Under water beside each hull of a pool boat, a housing holds a propeller motor's stator and receives a motor cartridge that the owner changes at home, without wiring. From the shaft's axis and the shoulder where the cartridge seats: the stator, 28.6 mm across and 22.5 long, is potted in from ahead, starting 2.5 ahead of the shoulder. The cartridge comes from astern with a 29 mm collar and two opposite lugs, 4.4 wide, reaching 16.5 from the axis, just aft of the shoulder. The hull's wall is 33 mm to one side, with screw holes 8.5 and 20.5 ahead and a lead hole 32.5 ahead. Round each screw hole stands a ring, 10.2 across and 2.5 high, that locates the end of a 6.6 mm boss. Torque peaks at 15 mN m and thrust is about 0.5 N, in chlorinated or salt water. Port and starboard together take 120,000 a year.

Loads are tiny; what counts is that the stator and the cartridge stay on one axis in water. I mould the pod in PBT with 30 % glass, which is stiff and swells little.

It is a tube 50 mm long and 35.6 mm across at its front. The stator's bore and the outside taper together, so the wall stays near 2.8 mm. A saddle with two screw bosses reaches the hull's wall.

At the mouth two L-shaped slots take the cartridge's lugs. Their ramps draw it against an O-ring let into the shoulder, whose friction keeps it from turning back.

The stator's lead drops into an open slot from ahead, so it needn't be threaded through a hole. Notches at the front let air out and water in to the cartridge.

The saddle's screws and the lead's slot lie level with the shaft. Given half a turn about the shaft, the pod serves the other hull, and one tool makes both.

The part in build123d (millimetres):

```python
"""Motor pod. The stator is potted in from ahead, its lead dropping into a slot; the cartridge is twisted in from astern. Turned over, it fits the other side.

The shaft's axis is the y axis, which points ahead; the cartridge's shoulder lies at y = -164, and the hull's wall at x = 33."""

import math
from build123d import *

DRAFT, SLIGHT, PIN_DRAFT = 1, 0.7, 0.55  # the usual draft, that on ribs and deep cores, and that on core pins
BOSS = 6.6
PILOT = 2.3
RECESS_X = 146
CORD_GROOVE = (2.6, 1.5)
PROP = (113, 42)
POD_D, POD_Y, POD_SHOULDER, COLLAR_D = 35.6, (-174, -124), -164, 29
POD_SCREWS = (-155.5, -143.5)
POD_LEAD_Y = -131.5
POD_SLOT = 3.4
POD_RING = 11  # the radius of the O-ring whose friction keeps the cartridge turned home
STATOR_D = 28.6
STATOR_BORE = 16.4
STATOR_Y = (-161.5, -139)


def point(axis, u, v, w):
    return Vector({"x": (w, u, v), "y": (u, w, v), "z": (u, v, w)}[axis])


def lean(degrees):
    return math.tan(math.radians(degrees))


def rectangle(u0, u1, v0, v1, radius=0):
    return [(u0, v0, radius), (u1, v0, radius), (u1, v1, radius), (u0, v1, radius)]


def centred(centre, width, height, radius=0):
    return rectangle(centre[0] - width / 2, centre[0] + width / 2, centre[1] - height / 2, centre[1] + height / 2, radius)


def corner_ways(corners):
    """Each corner with its radius, and the directions that lead into it and out of it."""
    spots = [Vector(*c[:2]) for c in corners]
    return [(p, c[2] if len(c) > 2 else 0, (p - a).normalized(), (b - p).normalized())
            for c, a, p, b in zip(corners, spots[-1:] + spots, spots, spots[1:] + spots[:1])]


def inset(corners, by):
    """The outline moved inward; outward if by is negative."""
    ways = corner_ways(corners)
    hand = math.copysign(1, sum(a[0].cross(b[0]).Z for a, b in zip(ways, ways[1:] + ways[:1])))
    moved = []
    for p, radius, into, out in ways:
        q = p + Vector(-into.Y - out.Y, into.X + out.X) * (hand * by / (1 + into.dot(out)))
        moved.append((q.X, q.Y, radius and max(radius - by * math.copysign(1, hand * into.cross(out).Z), 0.3)))
    return moved


def outline(corners, axis, at):
    """The closed wire of lines and arcs."""
    arcs = []
    for p, radius, into, out in corner_ways(corners):
        half = math.acos(max(-1, min(1, into.dot(out)))) / 2
        run = radius * math.tan(half)
        spots = [p - into * run, p + (out - into).normalized() * (radius / math.cos(half) - radius), p + out * run] if radius else [p]
        arcs.append([point(axis, s.X, s.Y, at) for s in spots])
    edges = []
    for arc, following in zip(arcs, arcs[1:] + arcs[:1]):
        if len(arc) == 3:
            edges.append(Edge.make_three_point_arc(*arc))
        if (following[0] - arc[-1]).length > 1e-6:
            edges.append(Edge.make_line(arc[-1], following[0]))
    return Wire(edges)


def prism(corners, axis, start, end, draft=0):
    """The outline at start, extruded to end; it narrows on the way by the draft."""
    if not draft:
        return Solid.extrude(Face(outline(corners, axis, start)), point(axis, 0, 0, end - start))
    return Solid.make_loft([outline(corners, axis, start), outline(inset(corners, abs(end - start) * lean(draft)), axis, end)], ruled=True)


def rod(centre, diameter, axis, start, end, draft=0):
    """A boss, pin or hole of that diameter at start."""
    base, length = Plane(point(axis, *centre, start), z_dir=point(axis, 0, 0, end - start)), abs(end - start)
    if not draft:
        return Solid.make_cylinder(diameter / 2, length, base)
    return Solid.make_cone(diameter / 2, diameter / 2 - length * lean(draft), length, base)


def pilot(centre, axis, start, end, diameter=PILOT):
    """The cored hole for a tapping screw that enters at start."""
    return rod(centre, diameter + 0.15, axis, start, end, PIN_DRAFT)


def block(x0, x1, y0, y1, z0, z1):
    return Solid.make_box(x1 - x0, y1 - y0, z1 - z0, Plane((x0, y0, z0)))


def bayonet_slots(reach):
    """The two L-shaped slots in the pod's mouth; their ramps draw the cartridge onto its ring."""
    aft, side, seat = POD_Y[0] - 1, 9.3, POD_SHOULDER - 3.27
    shape = [(-2.8, aft), (2.8, aft), (2.8, seat - 0.6), (4.6, seat), (side, seat), (side, POD_SHOULDER), (-2.8, POD_SHOULDER)]
    slot = prism(shape, "z", 10, reach, -0.6)
    return [slot, Rot(Y=180) * slot]


def saddle_room(reach):
    return prism(rectangle(-161, -126.6, -8.4, 8.4, 2), "x", 12, reach, -DRAFT)


aft, fore = POD_Y
reach = RECESS_X - PROP[0]
with BuildPart() as hollow:
    add(saddle_room(reach + 1))
    add([rod((0, 0), POD_D - 0.4, "y", fore, aft, DRAFT), *(rod((y, 0), BOSS, "x", reach + 2, 10, -DRAFT) for y in POD_SCREWS)], mode=Mode.SUBTRACT)
with BuildPart() as pod:
    add(rod((0, 0), POD_D, "y", fore, aft, DRAFT))
    add(prism(rectangle(10, reach + 3, -11.3, 11.3), "y", fore, -163.5, SLIGHT) & block(0, reach, -170, -120, -20, 20))
    add(hollow.part, mode=Mode.SUBTRACT)
    add(rod((0, 0), STATOR_D + 0.1, "y", STATOR_Y[0], fore, -DRAFT), mode=Mode.SUBTRACT)
    add(rod((0, 0), 32, "y", fore - 2, fore), mode=Mode.SUBTRACT)
    add(rod((0, 0), COLLAR_D + 0.2, "y", POD_SHOULDER, aft, -DRAFT), mode=Mode.SUBTRACT)
    add(rod((0, 0), STATOR_BORE + 1, "y", POD_SHOULDER, STATOR_Y[0]), mode=Mode.SUBTRACT)
    add(rod((0, 0), 2 * POD_RING + CORD_GROOVE[0], "y", POD_SHOULDER, POD_SHOULDER + CORD_GROOVE[1]) - rod((0, 0), 2 * POD_RING - CORD_GROOVE[0], "y", POD_SHOULDER, fore), mode=Mode.SUBTRACT)
    add(bayonet_slots(20), mode=Mode.SUBTRACT)
    add([pilot((y, 0), "x", reach, 17.5) for y in POD_SCREWS], mode=Mode.SUBTRACT)
    add(prism(rectangle(13, reach + 1, -POD_SLOT / 2, POD_SLOT / 2), "y", POD_LEAD_Y - POD_SLOT / 2, fore + 1, -DRAFT), mode=Mode.SUBTRACT)
    add(prism(centred((0, 0), 3, POD_D + 2), "y", fore - 5, fore + 1, -DRAFT), mode=Mode.SUBTRACT)  # lets the air out and the water in

result = pod.part
```
